A motor's rotor carries two rows of six arc magnets, glued to a steel core. While the glue sets, something must hold every magnet in its place. It stays in the rotor.

Interfaces, from the rotor's axis:
- Core: 23.5 mm in diameter.
- Magnets: seat at 23.6 mm in diameter, 29.5 mm at the crown, 25 mm long. Each spans 54° of its 60° share and its edges are 1.1 mm high.
- The rows stand 1 mm apart endwise, and one is turned 10° against the other to smooth the torque.
- A balance ring at each end of the core stops the magnets endwise, with 0.2 mm of play to each row.
- A band is wound over the magnets at 29.5 mm and must not be lifted.
- It may not disturb the field.
- 10,000 rpm, about 120 °C.

20,000 rotors a year, one each.

Pitch and offset are both angles, so one moulding can set them for all twelve magnets and no jig is needed. Glass-filled PBT is stiff enough, bears the heat and leaves the field alone.

The body is a ring 1 mm thick, which sets the distance between the rows. It slides over the core with the same 0.05 mm gap as the magnets.

Six fingers stand on each face, those on one side turned 10° against the other. Between neighbouring magnets there is a 6° gap, about 1.25 mm at the fingers' foot. The fingers are 1.15 mm wide, so each magnet is placed to within a fraction of a degree yet drops in freely. They are 6 mm long and taper slightly for release from the mould, which parts on one face of the ring. Their play alone would let a magnet lean by about 1.8°; its curved seat, pressed down on the core, squares it up.

Ring and fingers stay within 27 mm in diameter, 1.25 mm below the magnets' crowns. But a taut band runs straight from crown to crown, and over the middle of each gap it comes down to 13.70 mm from the axis. A ring of 27.5 mm would reach 13.75 mm and lift the band there by 0.05 mm. This one (`SPACER_D`) reaches 13.50 mm, and the band clears it by 0.2 mm.

The model, in CadQuery:

```python
"""Magnet spacer. A ring between the two rows; its fingers set their pole pitch and their skew."""

import cadquery as cq

POLES, SKEW = 6, 10
CORE_D = 23.5
BOND = 0.05
SPACER_D, SPACER_T, FINGER = 27, 1, (1.6, 1.15, 6)  # height, width and length of a finger

inner, (height, width, length) = CORE_D / 2 + BOND, FINGER
spacer = cq.Workplane("XY").circle(SPACER_D / 2).circle(inner).extrude(SPACER_T)

profile = cq.Sketch().rect(height, width).vertices().fillet(0.3)
for z, reach, skew in ((0, -length, 0), (SPACER_T, length, SKEW)):
    finger = cq.Workplane("XY").placeSketch(profile).extrude(reach, taper=0.6)
    fingers = (
        cq.Workplane("XY", origin=(0, 0, z))
        .polarArray((inner + SPACER_D / 2) / 2, 180 / POLES + skew, 360, POLES)
        .eachpoint(finger.val(), useLocalCoordinates=True)
    )
    spacer = spacer.union(fingers)

result = spacer
```
